An electronics card has to plug into a game console in front and a circuit board below. Take the underside of this carrier's nose as datum, with y to the rear. The console's slot is 57.4 wide, 7.9 high and 35 mm deep, and a contact block 50 mm wide fills its innermost 5.4 mm, pressing up on the card. The card is 1 mm thick, 51 mm wide in the slot, and wider from y = 36.4. Its underside is 5.2 mm up, with chips below. It ends at y = 67.4. A 34-pin header, 43.2 x 7.4 mm, hangs from it at y = 51.4. Two 2.9 mm screws at y = 42.4 and 63.4 pass down through the board, whose top is 11 mm below datum, into bosses under it. Volume is 1,000 a year.

The slot sets the front: 57 x 7.5 mm, with 0.2 mm of play all round. The contact block needs room under the card, so the floor has a window there, 7.5 mm long. A back wall 4.2 mm long covers the card's edge and passes the contacts' upward push on to the slot's roof: only 1.3 mm thick over a span of 51.2 mm, it bends up through the 0.2 mm of play and rests there.

That wall also means the card must slide in from behind. The header hangs through the floor meanwhile, so its opening is longer than the header by the same 4.2 mm, plus 1 mm of play.

The card rests on a bar behind the window, on the rear side walls under its wider part, and on two posts. The posts run on down to the board, 16.2 mm in all, so the screws clamp card, shell and board in one column and don't bend the card. Between them the floor is 1.3 mm thick, which leaves 3.9 mm for chips.

I mould it in ABS. The lower half of the mould reaches up through the window to form the back wall, so no slide is needed.

The model, in build123d:

```python
"""Cartridge shell. Carries the FPGA card. Its front is a Game Pak's shell, with a window under the contacts and a back wall over them; its rear stands on two posts.
The origin lies under the middle of its nose."""

from build123d import *

BEAM_T = 7.8
SHUT_OFF = 3.0
TOP_Z = 42
RAIL_TOP = TOP_Z + BEAM_T / 2
WALL = 1.6
BOX_H = 31.0
CRADLE_RAIL_H = 2.2
CONSOLE_X, CONSOLE_Y = -8, -50
CONSOLE_Z = RAIL_TOP + BOX_H + WALL + CRADLE_RAIL_H
CONSOLE_L = 84.6
BOARD_TOP = 71.1
CARD_SCREWS, SCREW_HOLE_D = [(CONSOLE_X, 42), (CONSOLE_X, 63)], 3.2
PAK_W, PAK_L, PAK_T, PAK_WALL, PAK_PLAY = 57.0, 35.0, 7.5, 1.3, 0.2  # a Game Pak's shell, which goes in with its 32 contacts down
SLOT_FLOOR, PAK_BACK_L, PAK_WINDOW_L, PAK_POST_D = 1.2, 4.2, 7.5, 6.4
PAK_Y, PAK_Z = CONSOLE_Y + CONSOLE_L - PAK_L, CONSOLE_Z + SLOT_FLOOR + PAK_PLAY
CARD_T = 1.0
TONGUE_W = 51.0
WING_Y = 36
CARD_END_Y = 67
CARD_Z = PAK_Z + PAK_T - PAK_WALL - CARD_T
STACK_AT = (CONSOLE_X, 51)
STACK_PINS = 17
GRID = 2.54
HEADER_FEET_W = 7.4
DOWN = (Align.CENTER, Align.CENTER, Align.MAX)
PAK_LEDGE, PAK_DROP, PAK_SEAT_W = CARD_Z - PAK_Z, PAK_Z - BOARD_TOP, TONGUE_W + 0.2


def contact_window():
    """The room under the shell's back wall: the card's edge and the console's contact block lie in it."""
    with BuildPart() as window:
        with BuildSketch(Plane.XY.offset(PAK_LEDGE + CARD_T)):
            with Locations((0, -1)):
                Rectangle(PAK_SEAT_W, PAK_WINDOW_L + 1, align=(Align.CENTER, Align.MIN))
        extrude(amount=-PAK_LEDGE - CARD_T, taper=-SHUT_OFF)
    return window.part


length, wing = CARD_END_Y - PAK_Y, WING_Y - PAK_Y - 0.5
posts, front = [(0, y - PAK_Y) for x, y in CARD_SCREWS], (Align.CENTER, Align.MIN)
with BuildPart() as shell:
    with BuildSketch() as plan:
        Rectangle(PAK_W, length, align=front)
        chamfer(plan.vertices().group_by(Axis.Y)[0], 1.0)
        fillet(plan.vertices().group_by(Axis.Y)[-1], 3.0)
    extrude(amount=PAK_T, taper=0.6)
    chamfer(shell.edges().group_by(Axis.Z)[-1].sort_by(Axis.Y)[0], 0.4)
    with BuildSketch(Plane.XY.offset(PAK_LEDGE)):  # the card's seat, open above behind the back wall
        with Locations((0, PAK_BACK_L)):
            Rectangle(PAK_SEAT_W, length, align=front)
        with Locations((0, wing)):
            Rectangle(PAK_W + 2, length, align=front)
    extrude(amount=PAK_T - PAK_LEDGE, taper=-0.6, mode=Mode.SUBTRACT)
    add(contact_window(), mode=Mode.SUBTRACT)
    with BuildSketch(Plane.XY.offset(PAK_WALL)):  # the room of the chips
        with Locations((0, PAK_WINDOW_L + PAK_WALL)):
            RectangleRounded(TONGUE_W, length - PAK_WINDOW_L - 2 * PAK_WALL, 1.0, align=front)
    extrude(amount=PAK_LEDGE - PAK_WALL, taper=-0.6, mode=Mode.SUBTRACT)
    with BuildSketch():  # the header comes down through this, and goes forward with the card
        with Locations((0, STACK_AT[1] - PAK_Y + PAK_BACK_L / 2)):
            RectangleRounded(STACK_PINS * GRID + 1.5, HEADER_FEET_W + PAK_BACK_L + 1, 1.0)
    extrude(amount=PAK_WALL, mode=Mode.SUBTRACT)
    for height in (PAK_LEDGE, -PAK_DROP):
        with BuildSketch():
            with Locations(*posts):
                Circle(PAK_POST_D / 2)
        extrude(amount=height, taper=0.6)
    with Locations(*[(x, y, PAK_LEDGE) for x, y in posts]):
        Cone(SCREW_HOLE_D / 2, SCREW_HOLE_D / 2 + 0.06, PAK_LEDGE, align=DOWN, mode=Mode.SUBTRACT)
    with Locations(*posts):
        Cone(SCREW_HOLE_D / 2 + 0.12, SCREW_HOLE_D / 2, PAK_DROP, align=DOWN, mode=Mode.SUBTRACT)

result = shell.part
```
